A glowing line runs round the edge of a machine plinth to show its state. On the two 1,950 mm sides, this piece brings the light to the outside.

- It lies between the flange of a sheet skirt below and a metal ledge above, which clamp it.
- The plinth's corners have a 40 mm radius. The straight guides of the neighbouring edges are 25 mm wide and stop 40 mm short of the plinth's outer faces.
- An LED tape, 1,800 long, 4.6 high and 2 mm thick, shines outwards from behind it. Glass stands 30 mm in from the plinth's edge.
- M4 ledge screws pass through at 90 and 850 mm each side of the middle, 19.5 mm in from the edge.
- 15 to 30 °C, indoors.
- 24 a year.

Acrylic carries light across its width and takes a clean laser-cut edge. The guide is 5 mm thick, just over the tape's 4.6 mm. It is 25 mm wide: with the 2 mm tape behind it, 3 mm remain before the glass.

The ends turn the corner in the same piece, with a 40 mm outer radius and a 3 mm inner one. They stop 39 mm in, where the curve runs out, and leave a gap of 1 mm to the neighbours' straight strips. Each strip is 1,920 mm long and grows about 0.8 mm at either end, against the steel, over the room's 15 K. Without the gap it would press on this guide's ends.

Two 4.5 mm holes and, further out, two slots of the same width pass the ledge screws, which leaves 3.3 mm of acrylic towards the tape.

The slots are there for the heat. Acrylic grows about 0.05 mm per kelvin more than the steel frame over the 850 mm from middle to outer screw, and the play in a round hole is 0.25 mm. Beyond about 5 K of change a round hole there would take load. The room can change by 15 K, which moves the acrylic about 0.75 mm at these screws, and the guide could crack. The slots are 7 mm long, along the guide, which gives 1.5 mm of play each way. At the inner screws the acrylic moves less than 0.1 mm, so those holes stay round and keep the guide in the middle.

The model, in build123d:

```python
"""Side light guide. x runs along the side from its middle; y = 0 is the outer face of the glass, and the plinth's edge lies at y = -30; z is the height above the floor."""

import functools
from dataclasses import dataclass
from build123d import *

PITCH = {3: 0.5, 4: 0.7, 5: 0.8, 6: 1, 8: 1.25, 10: 1.5, 12: 1.75, 20: 2.5}  # ISO 261
CLEAR = {3: 3.4, 4: 4.5, 5: 5.5, 6: 6.6, 8: 9, 10: 11, 12: 13.5}  # ISO 273, medium
COUNTERBORE = {3: 6.5, 8: 15, 10: 18}
CAP_HEAD = {3: 5.5, 4: 7, 5: 8.5, 6: 10, 8: 13, 10: 16, 12: 18}  # ISO 4762
CAP_KEY = {3: 2.5, 4: 3, 5: 4, 6: 5, 8: 6, 10: 8, 12: 10}
BUTTON_HEAD = {3: 5.7, 4: 7.6, 5: 9.5, 6: 10.5, 8: 14}  # ISO 7380
SUNK_HEAD = {4: 9, 5: 11.2, 6: 13.4, 8: 17.9}  # ISO 10642
SMALL_KEY = {3: 2, 4: 2.5, 5: 3, 6: 4, 8: 5}
CAP, BUTTON, SUNK, ONE_WAY = "ISO4762", "ISO7380", "ISO10642", "one-way security screw"
SHEET = 1.9  # 14 gauge steel, for all cladding
HIGH = (Align.CENTER, Align.CENTER, Align.MAX)
UP = (0, 0, 1)
BOTH = (-1, 1)


def within(frames, places):
    """The places, repeated in each frame."""
    return [frame * place for frame in frames for place in places]


def seen_from(frame, places):
    return [frame.inverse() * place for place in places]


def outline(plane, *corners):
    """A face through corners (u, v). A third number rounds the corner, or chamfers it if negative."""
    with BuildSketch(plane) as sketch:
        Polygon(*[corner[:2] for corner in corners], align=None)
        for u, v, size in [corner for corner in corners if len(corner) > 2]:
            vertex = sketch.vertices().sort_by_distance((u, v, 0))[0]
            fillet(vertex, size) if size > 0 else chamfer(vertex, -size)
    return sketch.sketch


def half_section(*corners):
    """The half section of a round piece, from corners (diameter, z), to revolve about z."""
    return outline(Plane.XZ, *[(corner[0] / 2, *corner[1:]) for corner in corners])


def bore(places, d, depth, start=0):
    """Holes along -z of each place, from start below it."""
    with Locations(*[place * Pos(0, 0, -start) for place in places]):
        Cylinder(d / 2, depth, align=HIGH, mode=Mode.SUBTRACT)


@dataclass
class Screws:
    """A set of like screws; each place is the middle of the face that bears on the work."""

    standard: str
    d: int
    length: int
    places: list

    part = property(lambda self: make_screw(self.standard, self.d, self.length))

    def passing(self, frame, depth, start=0):
        """Clearance holes in the piece that stands at frame."""
        bore(seen_from(frame, self.places), CLEAR[self.d], depth, start)

    def tapped(self, frame, start, depth):
        bore(seen_from(frame, self.places), self.d, depth, start)

    def countersunk(self, frame, depth):
        with Locations(*seen_from(frame, self.places)):
            CounterSinkHole(CLEAR[self.d] / 2, SUNK_HEAD[self.d] / 2, depth, 90)

    def counterbored(self, frame, depth):
        self.passing(frame, depth)
        bore(seen_from(frame, self.places), COUNTERBORE[self.d], self.d + 1, -self.d - 1)

    def threads(self, frame, start, depth, some=slice(None)):
        """The tapped holes of a bought unit that stands at frame."""
        return [thread(place, self.d, start, depth) for place in seen_from(frame, self.places[some])]


def thread(place, d, start, depth, male=False, pitch=None):
    ends = [[round(v, 3) for v in (place * Pos(0, 0, -z)).position] for z in (start, start + depth)]
    return {"male": male, "d": d, "pitch": pitch or PITCH[d], "from": ends[0], "to": ends[1]}


@functools.cache
def make_screw(standard, d, length):
    shank = [(0, -length), (d, -length, -0.1 * d)]
    if standard == CAP:
        top, key, head = d, CAP_KEY[d], [(d, 0), (CAP_HEAD[d], 0), (CAP_HEAD[d], d, -0.1 * d)]
    elif standard in (BUTTON, ONE_WAY):
        top, key, head = 0.55 * d, SMALL_KEY[d], [(d, 0), (BUTTON_HEAD[d], 0), (BUTTON_HEAD[d], 0.1 * d), (1.4 * d, 0.4 * d), (0.85 * d, 0.55 * d)]
    else:
        top, key, head = 0, SMALL_KEY[d], [(d, (d - SUNK_HEAD[d]) / 2), (SUNK_HEAD[d], 0)]
    with BuildPart() as screw:
        revolve(half_section(*shank, *head, (0, top)), Axis.Z)
        with BuildSketch(Plane.XY.offset(top)):
            if standard == ONE_WAY:
                Rectangle(2 * d, 0.2 * d)
            else:
                RegularPolygon(key / 2, 6, major_radius=False)
        extrude(amount=-0.45 * d, mode=Mode.SUBTRACT)
    return screw.part


PLINTH_W, PLINTH_D, PLINTH_R = 2000, 1950, 40
DECK_Z = 220
LIGHT_T = 5
LIGHT_W = 25
LIGHT_GAP = 1  # from each end to the next strip, which grows towards it
LIGHT_SLOT = 7  # length of the outer screws' slots, in which the acrylic can grow
LEDGE_T = 4.76
GUARD_W = 1940
GUARD_D = 1890
SKIRT_OUT = (PLINTH_W - GUARD_W) / 2
PAD = 1
BAY_X = 470
BAR_T = 19.05
BAR_TOP_SCREWS = 380
BAR_TOP = DECK_Z - LEDGE_T - LIGHT_T - SHEET
SIDES = [Rot(0, 0, 90 * k) * Pos(0, -(GUARD_D, GUARD_W)[k % 2] / 2, 0) for k in range(4)]  # front, right, rear, left; -y looks out
BAYS = within(SIDES, [Pos(u * BAY_X, 0, 0) for u in BOTH])
LEDGE_SCREWS = Screws(SUNK, 4, 20, within(BAYS, [Pos(u * BAR_TOP_SCREWS, -PAD - BAR_T / 2, DECK_Z) for u in BOTH]))


def edge_band(low, width, cornered):
    """The plan of a band along the plinth's edge; those of the sides run round the corners."""
    with BuildSketch(Plane.XY.offset(low)) as band:
        with Locations((0, -SKIRT_OUT)):
            if cornered:
                RectangleRounded(PLINTH_D, 4 * PLINTH_R, PLINTH_R, align=(Align.CENTER, Align.MIN))
                Rectangle(PLINTH_D, PLINTH_R, align=(Align.CENTER, Align.MIN), mode=Mode.INTERSECT)
            else:
                Rectangle(PLINTH_W - 2 * PLINTH_R, width, align=(Align.CENTER, Align.MIN))
        if cornered:
            with Locations((0, width - SKIRT_OUT)):
                RectangleRounded(PLINTH_D - 2 * width, 2 * PLINTH_R, 3, align=(Align.CENTER, Align.MIN), mode=Mode.SUBTRACT)
    return band.sketch


cornered = True

with BuildPart() as guide:
    extrude(edge_band(BAR_TOP + SHEET, LIGHT_W, cornered), amount=LIGHT_T, dir=UP)
    with Locations((0, PLINTH_R - SKIRT_OUT, BAR_TOP + SHEET)):
        Box(2 * PLINTH_D, 2 * LIGHT_GAP, 3 * LIGHT_T, mode=Mode.SUBTRACT)
    left, *inner, right = seen_from(SIDES[0], LEDGE_SCREWS.places[:4])  # this side's screws, in order along x
    bore(inner, CLEAR[LEDGE_SCREWS.d], LIGHT_T, LEDGE_T)
    with BuildSketch(Plane.XY.offset(DECK_Z - LEDGE_T)):
        with Locations(*[tuple(place.position)[:2] for place in (left, right)]):
            SlotOverall(LIGHT_SLOT, CLEAR[LEDGE_SCREWS.d])
    extrude(amount=-LIGHT_T, mode=Mode.SUBTRACT)

result = guide.part
```
